The side covers of an indoor robot pull off by hand for service. Magnets inside each cover hold it to fixed points on the chassis wall, and this part makes three of those points on each side.

- Chassis wall: 3 mm aluminium sheet with a 6.6 mm hole, reached from behind with an M6 × 16 screw.
- Magnet: 16 mm diameter, its face parallel to the wall and 138 mm from the wall's outer surface, on the hole's axis.
- The magnet sits at the bottom of a plastic cup. The cup's open bore is 17 mm wide and 5 mm deep in front of the magnet.
- The cup must also find its place sideways on this part.
- Load: 100 N sideways at the magnet end, when someone pushes the cover.
- Quantity: 600 a year.

The magnet needs steel to pull on. If the whole part is steel, its end face does that job and no separate plate is needed. Plain 16 mm bright bar matches the magnet's face and enters the 17 mm cup with 0.5 mm all round, which locates the cover. The bar only needs facing to 138 mm, a small chamfer and a thread. Free-cutting 11SMnPb30 suits that, with zinc against rust.

With 100 N at the end, the moment at the wall is 13.8 N m. The bar sees 13,800/402 = 34 MPa. At the joint the post pries on the edge of its own face, 7.6 mm from the axis inside the chamfer, so the screw feels about 1.8 kN, which a tightened M6 holds.

The screw reaches 13 mm past the wall, so the thread is 15 mm deep.

The model, in OpenSCAD:

```openscad
// Cover post.

$fn = 96;

POST_D = 16;
POST_END = 234;
SHEET = 3;
WALL_Y = 93;
WALL_OUT = WALL_Y + SHEET;
POST_THREAD = 15;
THREAD_D = 6;
THREAD_PITCH = 1;
EDGE = 0.4;
eps = 1;

// A drilled hole that goes down from the origin.
module drilled(d, depth, point = true) {
    rotate_extrude()
        polygon([
            [0, eps],
            [d / 2, eps],
            [d / 2, -depth],
            [0, -depth - (point ? 0.3 * d : 0)]
        ]);
}

// Blind thread, with the tap drill three pitches deeper.
module tapped(d, pitch, depth) {
    drilled(d, depth, false);
    drilled(d - pitch, depth + 3 * pitch);
}

// A shaft with a lead-in at both ends.
module turned(d, length, edge = EDGE) {
    r = d / 2;
    rotate_extrude()
        polygon([
            [0, 0],
            [r - edge, 0],
            [r, edge],
            [r, length - edge],
            [r - edge, length],
            [0, length]
        ]);
}

difference() {
    turned(POST_D, POST_END - WALL_OUT);
    rotate([180, 0, 0])
        tapped(THREAD_D, THREAD_PITCH, POST_THREAD);
}
```
